- A small drone holds its height by a barometer chip on its circuit board. Gusts from the propellers would upset the reading.
- This part closes the sides round the chip. A separate soft pad, 5 x 5 mm, is stuck on top of it as a lid.
- The chip is at most 2.5 mm square and 1 mm high, on a flat board. Neither this part nor the lid may press on it.
- Slow changes of air pressure must still reach the chip.
- It has to stay put through knocks and weigh next to nothing.
- One for each drone, 50,000 a year.

The collar must stop gusts yet let the pressure even out, which is what open-cell foam does. A solid ring under a tight lid would seal the chip off.

It is a 5 mm square, the same as the lid, with a 3 mm square window. That leaves at least 0.25 mm along the chip's sides and, because the window's corners are rounded, at least 0.5 - 0.25 x √2 = 0.15 mm at the chip's corners. The foam is 2 mm thick, so the lid lies 1 mm or more above the chip.

The webs are (5 - 3) / 2 = 1 mm wide. A steel-rule die would squash foam that narrow, so the collar is cut by laser from self-adhesive sheet. The adhesive holds it to the board without any hole or clip. All corners have a 0.5 mm radius.

CAD program (build123d, mm):

```python
"""Barometer collar."""

from build123d import *

FOAM_W, FOAM_T, FOAM_R, FOAM_WINDOW = 5, 2, 0.5, 3

with BuildPart() as part:
    with BuildSketch():
        RectangleRounded(FOAM_W, FOAM_W, FOAM_R)
        RectangleRounded(FOAM_WINDOW, FOAM_WINDOW, FOAM_R, mode=Mode.SUBTRACT)
    extrude(amount=FOAM_T)

result = part.part
```
